- Innermost of three concentric shafts in a robot's forearm, from a motor coupling to a small bevel gear in the wrist.
- From the rear end face, in mm:
  - coupling hub, bore 19: 0 to 25
  - ball bearing, bore 20: 28 to 40
  - needle rollers running directly on the shaft at 20 diameter: 991 to 1,008, with a seal lip next to them
  - bevel gear, bore 20: 1,140.5 to 1,161
  - ball bearing, bore 20: 1,161 to 1,173, which must hold the shaft endways
- The surrounding shaft has a 22 mm bore, and is slid on over the rear end with its seal already fitted.
- Torque 11 N m, 20 at peak. Top speed 3,100 rpm.
- 100 a year.

Length and speed are the problem here, not torque: 20 N m gives about 14 MPa in the plain tube, and 50 MPa at the coupling's key seat, counting only a 14 mm tube there. The 965 mm span between the rear bearing and the needles would whirl at 2,900 rpm if its ends were free to tilt. The two front supports, 168 mm apart, hold that end nearly straight, and I expect about 4,100. That needs a test.

A 10 mm bore helps. It takes out weight but hardly any stiffness, and raises the whirling speed by 12 per cent over a solid bar. So I choose hollow shafting, 20 × 10 mm, cut to 1,177 mm. It comes hardened, and the needles can run on it.

The rear 25 mm is ground to 19 mm for the coupling, with a 1 in 3 taper up to 20. The seal then slides over the key seat and onto the shaft without touching an edge.

At 1,173 mm a groove of 19 mm diameter takes a circlip, which traps the front bearing against the gear. Both key seats are 2.5 mm deep.

CAD program (CadQuery, mm):

```python
"""Flange shaft."""

import cadquery as cq

SEAL_SLOPE = 3
KEY_L, KEY_W, KEY_H, KEY_SEAT = 14, 6, 4, 2.5  # low keys, as the hollow shafts' walls take no larger; hubs are ordered to suit
CLIP_GROOVE, CLIP_GROOVE_W = 19, 1.3
SHAFT_NOSE = (0.4, 1)

d, bore, length = 20, 10, 1177
keys = ((19, 13), (20, 1151))
step, groove = 25, 1173

# The stepped end of a long shaft, and the taper that leads a seal's lip up from it.
r = keys[0][0] / 2
shaft_end = [(r, 0), (r, step), (d / 2, step + SEAL_SLOPE * (d / 2 - r))]

part = (
    cq.Workplane("XZ")
    .polyline([
        (bore / 2, 0),
        *shaft_end,
        (d / 2, length - SHAFT_NOSE[1]),
        (d / 2 - SHAFT_NOSE[0], length),
        (bore / 2, length),
    ])
    .close()
    .revolve(360, (0, 0, 0), (0, 1, 0))
)

ring = (
    cq.Workplane("XY", origin=(0, 0, groove))
    .circle((d + 1) / 2)
    .circle(CLIP_GROOVE / 2)
    .extrude(CLIP_GROOVE_W)
)
part = part.cut(ring)

for seat_d, z in keys:
    key_place = cq.Plane(origin=(seat_d / 2 - KEY_SEAT, 0, z), xDir=(0, 0, 1), normal=(1, 0, 0))
    part = part.cut(cq.Workplane(key_place).slot2D(KEY_L, KEY_W).extrude(KEY_H))

result = part
```
